This part closes the front of a spindle's release cylinder and stops its piston.

- Datum: rear face of the housing it sits on; distances run rearward, angles from the top.
- Housing: 74 mm bore; three M5 threads at 44.5 mm radius (60, 180, 300 degrees) for screws that come from behind.
- Return air, 6 bar, arrives at the datum through a 2.5 mm hole at 41 mm radius, 0 degrees, with an O-ring round it, seated in the housing. It must reach the piston's front.
- A fixed guard, 46 mm in diameter, reaches to 12.5 mm.
- Cylinder: 80 mm bore, front face at 18 mm, held by six M5 screws at 44.5 mm radius, from 30 degrees, reaching forward to 5 mm.
- Piston: must stop at 24 mm, with up to 5.5 kN.
- Push rod: 15.9 mm, sliding 7.5 mm through the middle, airtight.
- 300 a year.

The base is a stepped disc turned from 6061 and anodised. A 73.95 mm spigot centres it in the housing. The 100 mm flange is 18 mm thick, and a 79.9 mm spigot enters the cylinder by 6 mm. The spigot's flat end, at 24 mm, is the piston's stop.

A 66 mm recess from the front ends at 13 mm, 0.5 mm past the guard. The floor behind it is 11 mm thick and takes the piston's landing.

The return air arrives outside the cylinder bore, so its drilling slants from 41 to 34 mm radius. It passes about 1.8 mm inside the O-ring groove on the spigot.

That groove, 76.8 mm at the root, squeezes a 2 mm cord by 20%. A second groove in the 16 mm rod hole seals the rod. The six M5 threads have 13 mm of engagement; the three mounting holes are plain.

The part in FreeCAD (millimetres):

```python
"""Cylinder base.

z runs rearward from the front end of the 73.95 mm spigot, 2 mm ahead of the datum, and x points to the top.
Names in _Z are stations along the spindle, where the datum lies at 299.
"""

import math

import FreeCAD as App
import Part
from FreeCAD import Vector

EDGE = 0.4  # chamfer on turned edges
SLIP = 0.05  # play of spigots and guides


def steps(*rows, bore=False):
    """Contour from rows of (diameter, end[, front chamfer, rear chamfer]), with its proud corners chamfered."""
    way, start, points = -1 if bore else 1, 0, []
    beside = [-1000 * way, *(row[0] for row in rows), -1000 * way]
    for k, (d, end, *chamfers) in enumerate(rows):
        front, rear = (max(0, min(c, way * (d - other) / 2)) for c, other in zip(chamfers or (EDGE, EDGE), beside[k::2]))
        points += [(d - 2 * way * front, start), (d, start + front), (d, end - rear), (d - 2 * way * rear, end)]
        start = end
    return list(dict.fromkeys((round(d, 3), round(z, 3)) for d, z in points))


def bores(*rows):
    return steps(*rows, bore=True)


def around(count, start=0):
    return [start + k * 360 / count for k in range(count)]


BASE_Z = 299
CYLINDER_Z = 317
FLOOR_Z = 257
HOUSING_D = 100
TIE_SCREW_D = 5  # shuts the release unit
UNIT_SCREW_HOLE = 5.5  # for the screws that mount the release unit
DUCT_D = 2.5
BOLT_R = 44.5
TIE_ANGLES = around(6, 30)
UNIT_ANGLES = around(3, 60)
RETURN_R = 41
RETURN_MOUTH_R = 34
HOUSING_BORE = 74
GUARD_L = 54.5
BORE_D = 80
PUSH_D = 16
BASE_SPIGOT = 6
BASE_REGISTER = 2
SPIGOT_D = BORE_D - 2 * SLIP  # with room for the bore's hard coat
BASE_FRONT_Z = BASE_Z - BASE_REGISTER
BASE_L = CYLINDER_Z + BASE_SPIGOT - BASE_FRONT_Z
BASE_SEAL_Z = 320
PUSH_SEAL_Z = 318
BASE = (steps((HOUSING_BORE - SLIP, BASE_REGISTER), (HOUSING_D, BASE_L - BASE_SPIGOT, 0.2, 0.2), (SPIGOT_D, BASE_L)),
        bores((66, FLOOR_Z + GUARD_L + 0.5 - BASE_FRONT_Z), (PUSH_D, BASE_L)),
        [(BORE_D - 3.2, BASE_SEAL_Z - BASE_FRONT_Z, 2.7)], [(PUSH_D + 3.3, PUSH_SEAL_Z - BASE_FRONT_Z, 2.7)])
RETURN_DUCT = Vector(RETURN_R, 0, BASE_REGISTER), Vector(RETURN_MOUTH_R, 0, BASE_L)


def polar(z, angle=0, r=0):
    a = math.radians(angle)
    return Vector(r * math.cos(a), r * math.sin(a), z)


def section(outside, inside):
    """Draws the half section of a turned piece."""
    points = [Vector(d / 2, 0, z) for d, z in outside + inside[::-1]]
    return Part.Face(Part.makePolygon(points + points[:1]))


def turned(outside, inside, grooves=(), recesses=()):
    part = section(outside, inside).revolve(Vector(0, 0, 0), Vector(0, 0, 1), 360)
    for d, z, width in grooves:
        corner = Vector(0, 0, z - width / 2)
        ring = Part.makeCylinder(d, width, corner).cut(Part.makeCylinder(d / 2, width, corner))
        part = part.cut(ring)
    for d, z, width in recesses:
        part = part.cut(Part.makeCylinder(d / 2, width, Vector(0, 0, z - width / 2)))
    return part


entry, mouth = RETURN_DUCT
along = (mouth - entry).normalize()
duct_l = BASE_L + 1
duct_start = (entry + mouth) * 0.5 - along * (duct_l / 2)

holes = [Part.makeCylinder(UNIT_SCREW_HOLE / 2, BASE_L, polar(0, angle, BOLT_R)) for angle in UNIT_ANGLES]
holes += [Part.makeCylinder(TIE_SCREW_D / 2, BASE_L, polar(0, angle, BOLT_R)) for angle in TIE_ANGLES]
holes.append(Part.makeCylinder(DUCT_D / 2, duct_l, duct_start, along))

base = turned(*BASE)
for hole in holes:
    base = base.cut(hole)

result = base
Part.show(result)
```
